Design the floor that parts a mobile robot's electrics, above, from its wheels and motors, below. Wet dirt comes up from the floor.

Measure from the drive axle's middle: x forward, y left, z from the ground, in mm. The floor rests on cross bars at z = 168, between side walls at y = ±193. In front it meets a battery trough at x = 128; behind, a cover's inside lies at x = −534.

Cables rise in grommets for 30 mm holes at (−450, ±165), (−117, ±36) and (−185, ±36). Rubber stops with M8 threads hang below at (0, ±123.5) and (−260, ±123.5). If a drive wheel hangs free over a step, one rear stop pushes up with 1.4 kN. On top, M4 screws hold a driver plate at (−504, ±60) and (−482, ±60), and a diode at (−401, 116) and (−359, 116). Quantity: 150 a year.

A flat sheet does the whole job, so nothing is folded: 3 mm S235, 659 × 386 mm, laser-cut and welded in between the walls. It ends 3 mm short of the rear cover, with 12 mm corners there.

The only openings are the six 30 mm cable ways, which grommets close, and screw holes. The stops get 9 mm clearance holes and are screwed from above; the M4 holes are tapped in the sheet, so no nuts are needed underneath among the wheels. Powder coating covers all but the threads.

The free-hanging wheel is the weak case. Near a held edge the plate's bending is about P/π per mm of width, so the stress is 6 × 1,400 / (π × 3²) = 297 MPa, over the 235 MPa yield. I accept a dent in that rare case rather than carry thicker plate over the whole floor.

CAD program (OpenSCAD, mm):

```openscad
// Rear pan. Its underside is z = 0 here, and lies 168 above the ground.

$fn = 96;
eps = 0.01;

PLATE_Y = 196;
PLATE_T = 3;
INNER_Y = PLATE_Y - PLATE_T;
PAN_START = 128;
BAY_T = 3;
BAY_END = -531;
CORNER_R = 12;
DIODE_AT = [-380, 116];
GEAR_Y = 111;
GEAR_CROSS = 75;
GEAR_NECK = 45;
MOTOR_L = 92;
BRAKE_L = 36;
ENCODER_L = 24;
ROCKER_T = 25;
PIVOT_X = -130;
ROCKER_Y = GEAR_Y + ROCKER_T / 2;
BUFFER_X = [0, 2 * PIVOT_X];

function grid(us, vs) = [for (u = us, v = vs) [u, v]];
function both(v) = [v, -v];

CLEAR_8 = 9;
DIODE_EARS = grid(both(21), [0]);
DIODE_HOLES = [for (ear = DIODE_EARS) DIODE_AT + ear];
MOTOR_SOCKETS = [20 - MOTOR_L, -MOTOR_L - BRAKE_L - ENCODER_L / 2];  // along a servo: power and brake; encoder
MOTOR_WAYS = grid([for (along = MOTOR_SOCKETS) along - GEAR_NECK], both(GEAR_Y - GEAR_CROSS));
TAIL_WAYS = grid([-450], both(165));  // cables rise through these ways in the rear pan
WAY_D = 30;
DRIVER_PLATE_HOLES = grid([-504, -482], both(60));  // reached from above with the rear cover off
BUFFERS = grid(BUFFER_X, both(ROCKER_Y));

module drill(points, d) {
    for (p = points)
        translate([p[0], p[1], -eps])
            cylinder(d = d, h = BAY_T + 2 * eps);
}

module outline() {
    hull() {
        for (y = both(INNER_Y - CORNER_R))
            translate([BAY_END + CORNER_R, y])
                circle(r = CORNER_R);
        translate([0, -INNER_Y])
            square([PAN_START, 2 * INNER_Y]);
    }
}

module rear_pan() {
    difference() {
        linear_extrude(height = BAY_T)
            outline();
        drill(concat(TAIL_WAYS, MOTOR_WAYS), WAY_D);
        drill(BUFFERS, CLEAR_8);
        drill(concat(DRIVER_PLATE_HOLES, DIODE_HOLES), 4);
    }
}

rear_pan();
```
